Four clamps hold down the cover of a steam tank, one at the middle of each side. 2,400 a year.

- Section through the wall: x outward from its face, z above the shelf, in mm.
- The cover's skirt has its outer face at x = 4. Its 2 mm edge is turned up and outward at 45° and ends at (11.3, 220.1), on the sheet's middle line. The clamp pulls on this edge.
- A nut for an M5 × 30 screw is fixed to the tank at (13.3, 181.0). Its axis leans outward by 20° from the vertical.
- Pull: 110 N along the screw.
- The clamp is released twice a year. It must come off the edge while the screw stays in its nut.
- Damp and warm, up to 100 °C.

The pull runs along a line leaning 20°, so I lean the whole clamp with it. The leg is parallel to the screw and the foot square to it, which lets the screw's washer sit flat. At the top the sheet folds over by 135° into a hook that drops behind the turned-up edge and stops just short of the skirt.

The screw stands 13 mm outboard of the leg. At the heel the 38 × 2 mm section sees 110 × 13 / 25.3 = 57 MPa, about a quarter of the yield of stainless 304. That material also stands the damp.

The screw's hole is a slot 6.6 mm wide, lengthened by 13 mm along the wall. With the screw slackened, the clamp can swing off the edge and hang there. The blank is laser cut and takes two folds at one radius, 2 mm inside.

CAD program (FreeCAD, mm):

```python
"""Cover clamp."""

from math import cos, radians, sin, sqrt, tan
import FreeCAD as App
import Part
from FreeCAD import Vector

T = 2
BEND_R = 2
CLEAR = {3: 3.4, 4: 4.5, 5: 5.5, 6: 6.6}
HOOK_Z = 219
HOOK_ANGLE = 135
LIP = 4.5
CLAMP_W, LEAN, CLAMP_LEG, CLAMP_FOOT, CLAMP_SLOT = 38, 20, 19, 21, 13
SCREW_OUT = 13


def polar(length, angle):
    return Vector(length * cos(radians(angle)), 0, length * sin(radians(angle)))


def line(start, end):
    return Part.LineSegment(start, end).toShape()


def bend(centre, radius, start, end):
    points = [centre + polar(radius, a) for a in (start, (start + end) / 2, end)]
    return Part.Arc(*points).toShape()


MID_R = BEND_R + T / 2
HOOK_RUN = MID_R * tan(radians(HOOK_ANGLE / 2))
SKIRT_END = Vector(MID_R, 0, HOOK_Z - HOOK_RUN)
LIP_TIP = SKIRT_END + polar(HOOK_RUN + LIP, HOOK_ANGLE - 90)
LEG_TOP = LIP_TIP - polar(sqrt(BEND_R**2 - T**2 / 4), HOOK_ANGLE - 90) + polar(MID_R, -LEAN)
HEEL = LEG_TOP - polar(CLAMP_LEG, 90 - LEAN)

# Section plane at the heel: x along the foot, z up the leg
heel_centre = Vector(MID_R, 0, MID_R)
hook_centre = Vector(-MID_R, 0, CLAMP_LEG)
hook_start = hook_centre + polar(BEND_R, HOOK_ANGLE)
hook_inner = hook_start + polar(4, HOOK_ANGLE + 90)
hook_outer = hook_inner + polar(T, HOOK_ANGLE)
section = Part.Wire([
    line(Vector(CLAMP_FOOT, 0, -T / 2), Vector(MID_R, 0, -T / 2)),
    bend(heel_centre, BEND_R + T, 270, 180),
    line(Vector(-T / 2, 0, MID_R), Vector(-T / 2, 0, CLAMP_LEG)),
    bend(hook_centre, BEND_R, 0, HOOK_ANGLE),
    line(hook_start, hook_inner),
    line(hook_inner, hook_outer),
    line(hook_outer, hook_centre + polar(BEND_R + T, HOOK_ANGLE)),
    bend(hook_centre, BEND_R + T, HOOK_ANGLE, 0),
    line(Vector(T / 2, 0, CLAMP_LEG), Vector(T / 2, 0, MID_R)),
    bend(heel_centre, BEND_R, 180, 270),
    line(Vector(MID_R, 0, T / 2), Vector(CLAMP_FOOT, 0, T / 2)),
    line(Vector(CLAMP_FOOT, 0, T / 2), Vector(CLAMP_FOOT, 0, -T / 2)),
])
clamp = Part.Face(section).translated(Vector(0, -CLAMP_W / 2, 0)).extrude(Vector(0, CLAMP_W, 0))

# wide, so that a slack clamp swings off the lip
slot_r = CLEAR[6] / 2
left, right = SCREW_OUT - slot_r, SCREW_OUT + slot_r
slot_outline = Part.Wire([
    line(Vector(right, -CLAMP_SLOT, -T), Vector(right, 0, -T)),
    Part.Arc(Vector(right, 0, -T), Vector(SCREW_OUT, slot_r, -T), Vector(left, 0, -T)).toShape(),
    line(Vector(left, 0, -T), Vector(left, -CLAMP_SLOT, -T)),
    Part.Arc(
        Vector(left, -CLAMP_SLOT, -T),
        Vector(SCREW_OUT, -CLAMP_SLOT - slot_r, -T),
        Vector(right, -CLAMP_SLOT, -T),
    ).toShape(),
])
slot = Part.Face(slot_outline).extrude(Vector(0, 0, 2 * T))

result = clamp.cut(slot)
result.Placement = App.Placement(HEEL, App.Rotation(Vector(0, 1, 0), LEAN))
Part.show(result)
```
